This is the base of a car battery tray. It bolts to a body panel and carries the battery and its four clamp standoffs. Sizes run from the middle of the lower edge: x across, y up.

- Back: flat on the panel, nothing standing out.
- Front: a 254 mm wide battery lies on it, so all heads are sunk.
- Standoffs: 22 mm round, on the front at x ±140, y 26 and 138. Each is held from behind by an M6 x 30 countersunk screw (head 13.4 mm) that enters it 10 to 20 mm.
- Panel screws: four M8 countersunk (head 17.9 mm), 12 N m, at y 17 and 136, anywhere from x 66 to 118 on each side.
- Bracket: two M6 threads in the top edge, y 236, x ±98.
- Load: 330 N on each standoff of one row, 90 mm above the front.
- Mass under 1.2 kg; bright, premium look; damp car.
- 300 a year.

A solid 250 x 236 mm plate, 12 mm thick, would weigh 1.9 kg, so this one is a frame with ribs. At 300 a year it is milled from 6061-T6 plate, which also gives the look of solid metal.

Twelve millimetres leaves 3 mm of metal each side of the M6 edge threads. It also leaves 7 mm of straight wall under the 5 mm slot bevels, and lets the rear screws enter the standoffs by 18 mm. The 9 mm slots have 52 mm of travel. Their bevels sink the M8 heads 0.5 mm.

Those heads are pulled down with about 7.5 kN each and wedge the slots open, so pads keep 10.5 mm of metal beside the straight walls of the upper slots. Round lugs of 11 mm radius carry the standoffs and blend into the sides at 45 mm radius.

The side windows stop 19 mm below the top edge, because the bracket holes reach 17.5 mm with their drill points. Window corners of 3.5 mm radius let a 6 mm cutter pass.

The part in FreeCAD (millimetres):

```python
"""Plate."""

import math
import FreeCAD as App
import Part
from FreeCAD import Vector

POST_D = 22
POST_X = 140
LOWER_ROW, UPPER_ROW = 26, 138
POSTS = [(x, y) for y in (UPPER_ROW, LOWER_ROW) for x in (-POST_X, POST_X)]
THREAD_D, THREAD_PITCH = 6, 1
TAP_DRILL = THREAD_D - THREAD_PITCH
DRILL_POINT = 0.3 * TAP_DRILL
THREAD_MOUTH = 7.4
CLEARANCE_D = 6.6
REAR_SINK_D = 14.2
PLATE_W, PLATE_H, PLATE_T = 250, 236, 12
CORNER_R = 5
LUG_BLEND_R = 45
BLEND_X = PLATE_W / 2 + LUG_BLEND_R
BLEND_RUN = math.sqrt((LUG_BLEND_R + POST_D / 2) ** 2 - (BLEND_X - POST_X) ** 2)
FOOT_R = 10
EDGE_CHAMFER = 0.5
WINDOW_X, WINDOW_FLARE, WINDOW_R = 110, 8, 3.5
WINDOW_TOP, SIDE_WINDOW_TOP = 223, 217
RIB_W, NECK_W = 10, 34
RAIL_Y, RAIL_W = 129, 16
TOP_BOW_Y, TOP_BOW_R, TOP_BOW_W = 228, 77, 9
MID_BOW_Y, MID_BOW_R = 215, 140
LOW_BOW_Y, LOW_BOW_R = 110, 85
ARCH_H = 24
BRACE_X, BRACE_ANGLE, BRACE_LENGTH = 117, 50, 80
EDGE_HOLE_X = 98
EDGE_THREAD, EDGE_DRILL = 13, 16
SLOT_X, SLOT_TRAVEL = 92, 52
SLOT_W, SLOT_BEVEL = 9, 5  # the throat runs straight to the back, to carry the head
UPPER_SLOT_Y = 136
LOWER_SLOT_Y = 17
SLOT_PAD_R, SLOT_PAD_LENGTH = 15, 60
SLOTS = [(x, y) for y in (UPPER_SLOT_Y, LOWER_SLOT_Y) for x in (-SLOT_X, SLOT_X)]
FOOT_X = SLOT_X - SLOT_TRAVEL / 2 - SLOT_PAD_R

ORIGIN = Vector(0, 0, 0)
X_AXIS, Z_AXIS = Vector(1, 0, 0), Vector(0, 0, 1)


def lines(*points):
    return Part.makePolygon([Vector(x, y, 0) for x, y in points]).Edges


def arc(x, y, radius, start, end):
    circle = Part.Circle(Vector(x, y, 0), Z_AXIS, radius)
    return Part.ArcOfCircle(circle, start, end).toShape()


def prism(edges):
    return Part.Face(Part.Wire(edges)).extrude(Vector(0, 0, PLATE_T))


def both_sides(half):
    return half.fuse(half.mirror(ORIGIN, X_AXIS)).removeSplitter()


def bar(width, y_low, y_high):
    return Part.makeBox(width, y_high - y_low, PLATE_T, Vector(-width / 2, y_low, 0))


def disc(y, radius):
    return Part.makeCylinder(radius, PLATE_T, Vector(0, y, 0))


def upright_edges(shape):
    return [e for e in shape.Edges if abs(e.CenterOfMass.z - PLATE_T / 2) < 0.01]


def lug(y):
    """The side of a lug, from its lower blend to its upper one."""
    turn = math.atan2(BLEND_RUN, BLEND_X - POST_X)
    return [
        arc(BLEND_X, y - BLEND_RUN, LUG_BLEND_R, math.pi - turn, math.pi),
        arc(POST_X, y, POST_D / 2, -turn, turn),
        arc(BLEND_X, y + BLEND_RUN, LUG_BLEND_R, math.pi, math.pi + turn),
    ]


def plate_outline():
    side, bottom = PLATE_W / 2, LOWER_ROW - BLEND_RUN
    # Lugs, blended into the sides
    edges = lines((0, bottom), (side, bottom))
    edges += lug(LOWER_ROW)
    edges += lines((side, LOWER_ROW + BLEND_RUN), (side, UPPER_ROW - BLEND_RUN))
    edges += lug(UPPER_ROW)
    edges += lines((side, UPPER_ROW + BLEND_RUN), (side, PLATE_H), (0, PLATE_H), (0, bottom))
    outline = both_sides(prism(edges))
    outline = outline.cut(bar(2 * PLATE_W, -PLATE_H, 0))
    # Arch between the feet
    outline = outline.cut(bar(2 * FOOT_X, -ARCH_H, ARCH_H))
    outline = outline.fuse(disc(LOW_BOW_Y, LOW_BOW_R + RIB_W)).removeSplitter()
    outline = outline.makeFillet(FOOT_R, [e for e in upright_edges(outline) if abs(e.CenterOfMass.y) < 0.01])
    corners = [e for e in upright_edges(outline)
               if min(abs(e.CenterOfMass.y - ARCH_H), abs(e.CenterOfMass.y - PLATE_H)) < 0.01]
    return outline.makeFillet(CORNER_R, corners)


def plate_windows():
    # The opening in the frame, which flares toward the lower lugs
    sill, waist_y = ARCH_H + RIB_W, LOWER_ROW + BLEND_RUN
    foot, waist = (WINDOW_X + WINDOW_FLARE, sill), (WINDOW_X, waist_y)
    half_turn = math.atan2(WINDOW_FLARE, waist_y - sill)
    flare_r = (waist_y - sill) / math.sin(2 * half_turn)
    edges = lines((0, sill), foot)
    edges.append(arc(WINDOW_X + flare_r, waist_y, flare_r, math.pi, math.pi + 2 * half_turn))
    edges += lines(waist, (WINDOW_X, SIDE_WINDOW_TOP), (TOP_BOW_R, SIDE_WINDOW_TOP), (TOP_BOW_R, WINDOW_TOP),
                   (0, WINDOW_TOP), (0, sill))
    windows = both_sides(prism(edges))
    windows = windows.fuse(disc(LOW_BOW_Y, LOW_BOW_R)).removeSplitter()
    # Middle bow and spine, below the cross rail
    mid_bow = disc(MID_BOW_Y, MID_BOW_R + RIB_W).cut(disc(MID_BOW_Y, MID_BOW_R))
    windows = windows.cut(mid_bow).cut(bar(RIB_W, 0, RAIL_Y))
    # Top bow on a neck and two braces
    braces = [
        bar(RIB_W, 0, BRACE_LENGTH)
        .rotated(ORIGIN, Z_AXIS, side * (90 - BRACE_ANGLE))
        .translated(Vector(side * BRACE_X, RAIL_Y, 0))
        for side in (-1, 1)
    ]
    top_bow = disc(TOP_BOW_Y, TOP_BOW_R + TOP_BOW_W).multiFuse([bar(NECK_W, RAIL_Y, RAIL_Y + TOP_BOW_R)] + braces)
    windows = windows.cut(top_bow.cut(disc(TOP_BOW_Y, TOP_BOW_R)))
    # Cross rail, and pads round the inner halves of its slots
    windows = windows.cut(bar(PLATE_W, RAIL_Y - RAIL_W / 2, RAIL_Y + RAIL_W / 2))
    pad_top = UPPER_SLOT_Y + SLOT_PAD_R
    pad_in, pad_out = FOOT_X + SLOT_PAD_R, FOOT_X + SLOT_PAD_LENGTH - SLOT_PAD_R
    # The lower half of each pad lies within the rail
    pad = prism(
        [arc(pad_in, UPPER_SLOT_Y, SLOT_PAD_R, math.pi / 2, math.pi)]
        + lines((pad_in, pad_top), (pad_out, pad_top))
        + [arc(pad_out, UPPER_SLOT_Y, SLOT_PAD_R, 0, math.pi / 2)]
        + lines((pad_out + SLOT_PAD_R, UPPER_SLOT_Y), (FOOT_X, UPPER_SLOT_Y))
    )
    windows = windows.cut(pad).cut(pad.mirror(ORIGIN, X_AXIS)).removeSplitter()
    # Round the corners, but not where an arc already runs smoothly into a line
    rounded = []
    for window in windows.Solids:
        corners = [e for e in upright_edges(window)
                   if abs(e.CenterOfMass.y - waist_y) > 0.01 and abs(abs(e.CenterOfMass.x) - pad_in) > 0.01]
        rounded.append(window.makeFillet(WINDOW_R, corners))
    return rounded


def tapped_hole(thread, drill):
    """A blind M6 hole with a chamfered mouth, from z = 0 downward."""
    mouth, major, core = THREAD_MOUTH / 2, THREAD_D / 2, TAP_DRILL / 2
    points = [(0, 0), (0, -drill - DRILL_POINT), (core, -drill), (core, -thread), (major, -thread),
              (major, major - mouth), (mouth, 0), (0, 0)]
    profile = Part.Face(Part.makePolygon([Vector(x, 0, z) for x, z in points]))
    return profile.revolve(ORIGIN, Z_AXIS, 360)


edge_hole = tapped_hole(EDGE_THREAD, EDGE_DRILL)
plate = plate_outline()
for window in plate_windows():
    plate = plate.cut(window)
plate = plate.makeChamfer(EDGE_CHAMFER, [e for e in plate.Edges if e.BoundBox.ZLength < 0.01])

half_travel, slot_r = SLOT_TRAVEL / 2, SLOT_W / 2
slot = prism(
    lines((-half_travel, -slot_r), (half_travel, -slot_r))
    + [arc(half_travel, 0, slot_r, -math.pi / 2, math.pi / 2)]
    + lines((half_travel, slot_r), (-half_travel, slot_r))
    + [arc(-half_travel, 0, slot_r, math.pi / 2, 3 * math.pi / 2)]
)
for x, y in SLOTS:
    plate = plate.cut(slot.translated(Vector(x, y, 0)))
slot_rims = [
    e for e in plate.Edges
    if abs(e.CenterOfMass.z - PLATE_T) < 0.01
    and any(abs(e.CenterOfMass.x - x) < half_travel + slot_r and abs(e.CenterOfMass.y - y) < slot_r + 0.01
            for x, y in SLOTS)
]
plate = plate.makeChamfer(SLOT_BEVEL, slot_rims)

for x in (-EDGE_HOLE_X, EDGE_HOLE_X):
    plate = plate.cut(edge_hole.rotated(ORIGIN, X_AXIS, -90).translated(Vector(x, PLATE_H, PLATE_T / 2)))

sink_depth = (REAR_SINK_D - CLEARANCE_D) / 2
for x, y in POSTS:
    plate = plate.cut(Part.makeCylinder(CLEARANCE_D / 2, PLATE_T, Vector(x, y, 0)))
    plate = plate.cut(Part.makeCone(REAR_SINK_D / 2, CLEARANCE_D / 2, sink_depth, Vector(x, y, 0)))

result = plate
Part.show(result)
```
